A transformer's lower yoke is a stack of steel sheets, narrower toward the front and rear. Only its widest packet, 50 mm to each side of the middle, reaches the rubber pad below. This part fills the space under the others on one side, so that they don't hang from clamping friction alone.

Measured from the yoke's middle and up from the pad, the undersides are:
- 50 to 64 mm out: 5 mm up
- to 77 mm: 12.5 mm
- to 89 mm: 22.5 mm
- to 98 mm: 32.5 mm
- to 106 mm: 42.5 mm

The pad is 86 mm wide along the yoke. An insulating strip stands against the yoke's face, 106 mm out, from 40 mm up.

These packets bring 1.3 kN. The part must not conduct, since the core is earthed elsewhere, and must stand −25 °C. We build 500 transformers a year, with four in each.

Five treads at 5, 12.5, 22.5, 32.5 and 42.5 mm put a seat under each narrower packet. The part is cast epoxy, which is stiff and doesn't conduct. It is gelled under pressure in a closed mould: 2,000 a year pay for the mould, and all five heights come out of it together.

The treads lie square to the mould's pull, and the upright faces lean by 1° so that the part releases.

Each riser starts 1.5 mm clear of the packet beside it. A stack of thin sheets varies in thickness, and a riser that touched would hold the sheets up by their edges. The outer face also stops 1.5 mm inside the yoke's face, because the top tread stands 2.5 mm higher than the foot of the insulating strip.

The base is 86 × 53 mm, as wide as the pad, and presses on it with 1,300 / (86 × 53) = 0.3 MPa.

The model, in build123d:

```python
"""Yoke step. Stands on the yoke pad, with a tread under each of the yoke's narrower packets."""

from build123d import *

FOOT_W = 100
FOOT_R = 7
YOKE_SEAT_W, YOKE_STEP_PLAY = FOOT_W - 2 * FOOT_R, 1.5
PACKETS = ((180, 50), (170, 64), (155, 77), (135, 89), (115, 98), (95, 106))  # sheet width and half stack, 323 cm2 net
CORE_W, CORE_Y = PACKETS[0][0], PACKETS[-1][1]
BLOCK_DRAFT = 1

with BuildPart() as step:
    for (_, start), (width, _) in zip(PACKETS, PACKETS[1:]):
        with BuildSketch():
            with Locations((0, CORE_Y - YOKE_STEP_PLAY)):
                Rectangle(YOKE_SEAT_W, CORE_Y - start - 2 * YOKE_STEP_PLAY, align=(Align.CENTER, Align.MAX))
        extrude(amount=(CORE_W - width) / 2, taper=BLOCK_DRAFT)

result = step.part
```
